Between the gear and the propeller of a small rotor drive sits a sleeve that carries 0.045 N·m at up to 5,000 rpm. With the propeller's rear face as datum, the gear's 6.8 mm hub ends 7.5 mm behind it, and a housing hole of 11 mm surrounds the sleeve from 4 to 5.4 mm behind it. In front, the propeller offers a hexagonal socket 7.1 mm across flats, narrowing by 0.6° a side, 6.5 mm deep. The 3 mm shaft through all three is knurled behind the datum, and its nut squeezes the stack together. Propellers are changed at home, by hand. Plan for 400,000 a year.

The shaft's knurl drives the sleeve and a hexagon drives the propeller, so the propeller slips off once its nut is undone. Nylon (PA6) is tough enough for the knurl to bite without splitting it.

Behind the propeller the bore is 2.94 mm for 7.5 mm, which is the press fit. Through the hexagon it opens to 3.15 mm, so pressing doesn't swell the flats. The hexagon is 6.85 mm across, 0.25 mm under its socket, with the same taper. It is 6.2 mm long and stops 0.3 mm short of the socket's floor, so the propeller seats on the shoulder and runs true.

That shoulder is 9.6 mm across. From there the body narrows by 8° a side to 7.5 mm at the gear's hub, and passes the housing hole with more than 1 mm all round. The mould parts at the shoulder.

The part in FreeCAD (millimetres):

```python
"""Drive sleeve. The propeller's rear face lies at z = 26, and +z points back toward the gear."""

import math
import FreeCAD as App
import Part
from FreeCAD import Vector

DRAFT = 0.6
SHAFT_D = 3
GEAR_HUB_Z = 33.5
HUB_Z = (17, 26)
HEX_AF, HEX_PLAY, HEX_Z, SLEEVE_D = 7.1, 0.25, 19.5, 9.6


def lean(height, draft=DRAFT):
    return abs(height) * math.tan(math.radians(draft))


def peg(x, y, d, z0, z1, draft=DRAFT):
    """A post of diameter d at z0 that thins toward z1; with a negative draft it thickens."""
    base = Vector(x, y, z0)
    axis = Vector(0, 0, math.copysign(1, z1 - z0))
    if not draft:
        return Part.makeCylinder(d / 2, abs(z1 - z0), base, axis)
    return Part.makeCone(d / 2, d / 2 - lean(z1 - z0, draft), abs(z1 - z0), base, axis)


def hexagon(af, z):
    """A hexagonal wire, af across the flats, with a corner on +x."""
    r = af / 2 / math.cos(math.radians(30))
    points = [Vector(r * math.cos(math.radians(a)), r * math.sin(math.radians(a)), z) for a in range(0, 360, 60)]
    return Part.makePolygon(points + points[:1])


sleeve = peg(0, 0, SLEEVE_D, HUB_Z[1], GEAR_HUB_Z, 8)
hex_af = HEX_AF - HEX_PLAY
hex_end = HEX_Z + 0.3
drive = Part.makeLoft([
    hexagon(hex_af, HUB_Z[1]),
    hexagon(hex_af - 2 * lean(hex_end - HUB_Z[1]), hex_end),
], True, True)
sleeve = sleeve.fuse(drive).removeSplitter()
sleeve = sleeve.cut(peg(0, 0, SHAFT_D - 0.06, HUB_Z[1], GEAR_HUB_Z, 0))
sleeve = sleeve.cut(peg(0, 0, SHAFT_D + 0.15, HUB_Z[1], HEX_Z, -DRAFT))

result = sleeve
Part.show(result)
```
